The deck is the working surface of a laboratory sampler. It locates four lift-out vial racks under a moving needle. Positions are x to the right and y to the back, from the sampler's front left corner.

- It lies on a steel pan, 580 x 400 mm, and must not overhang it. The pan is 1.5 mm thick, with edges folded down, 6.5 mm holes under the racks' pins and 4.5 mm holes for the M4 screws.
- Rack centres: x = 173.5, 284.5, 395.5 and 506.5; y = 170. Each rack has four pins, 97 apart in x and 272 in y. Each pin is the end of a leg, which an M4 stud holds in a 4.5 mm hole in the rack's floor.
- Pins are 5 mm across, straight for 2.5 mm below the rack's foot, then taper to 1.2 mm at 6 mm.
- A rack set down 2 mm off must still drop in.
- M4 threads in the rails below: x = 40 and 540; y = 20, 200 and 380.
- M4 threads in a wash block above: (75, 164) and (109, 240), screwed from below.
- Piercing loads one rack with 60 N.
- Ethyl acetate and dichloromethane drip on it.
- 200 a year.

The deck's real task is to put every rack back in the same place, so the pin holes come first. At 5.3 mm they leave 0.15 mm around the pin. The pin's 1.2 mm tip then finds its hole from (5.3 - 1.2) / 2 = 2.05 mm aside, as asked. But a leg can sit (4.5 - 4) / 2 = 0.25 mm off in the rack's floor, more than the 0.15 mm around its pin, so a rack put together freely may not drop in. I therefore ask the racks' designer to have the legs tightened with their pins in a jig with 5.1 mm holes, 97 x 272 mm apart. It keeps each pin within 0.05 mm, which leaves 0.15 - 0.05 = 0.1 mm of play in the deck, and the tips still find their holes from 2.05 - 0.05 = 2 mm aside.

The sheet is 2.5 mm thick, so the whole straight part of the pin bears in it. The pan below shares the 60 N, and the deck needs no flanges of its own.

I laser-cut it flat from 5052 aluminium. All 16 pin holes come from one cut, so their spacing doesn't depend on bends or on a second set-up. The surface is left bare, because these solvents soften paint. The holes for the M4 screws are 4.5 mm. The outline is 579 x 399 mm with 2 mm corners. It lies 0.5 mm inside the pan's edges on all four sides, because the play of the screws in deck and pan, 0.25 mm each, can shift it by up to 0.5 mm. An edge flush with the pan's could end up that far over.

The part in CadQuery (millimetres):

```python
"""Deck."""

import cadquery as cq


def around(middle, width):
    return middle - width / 2, middle + width / 2


def row(middle, pitch, count):
    return [middle + pitch * (k - (count - 1) / 2) for k in range(count)]


CLEAR = {3: 3.4, 4: 4.5, 5: 5.5, 6: 6.6}  # clearance holes
DECK_W = 580
DECK_D = 400
DECK_Z = 52
DECK_T = 2.5
PAN_Z = DECK_Z - DECK_T
RUNNER_X = (40, DECK_W - 40)
RUNNER_TOP_SCREWS = [(x, y) for x in RUNNER_X for y in row(DECK_D / 2, 180, 3)]
ARM_X = 35
HEAD_Y = (305, 357, 384)
HEAD_MID = (HEAD_Y[0] + HEAD_Y[1]) / 2
NEEDLE_AT = (57, HEAD_MID)
RACK_POSTS = (97, 272)
RACKS = [(x, 170) for x in row(340, 111, 4)]
POST_PIN = (5, 6)
POST_SEATS = [(x, y) for rx, ry in RACKS for x in around(rx, RACK_POSTS[0]) for y in around(ry, RACK_POSTS[1])]
WASH = (ARM_X + NEEDLE_AT[0], 202)
WASH_SCREWS = [(WASH[0] + x, WASH[1] + y) for x, y in ((-17, -38), (17, 38))]

deck = (
    cq.Workplane("XY", origin=(DECK_W / 2, DECK_D / 2, PAN_Z))
    .rect(DECK_W - 1, DECK_D - 1)  # inside the pan's edges by the screws' play
    .extrude(DECK_T)
    .edges("|Z")
    .fillet(2)
)
deck = (
    deck.faces(">Z")
    .workplane(origin=(0, 0, DECK_Z))
    .pushPoints(RUNNER_TOP_SCREWS + WASH_SCREWS)
    .hole(CLEAR[4])
)
deck = (
    deck.faces(">Z")
    .workplane(origin=(0, 0, DECK_Z))
    .pushPoints(POST_SEATS)
    .hole(POST_PIN[0] + 0.3)  # the racks' locating pins
)

result = deck
```
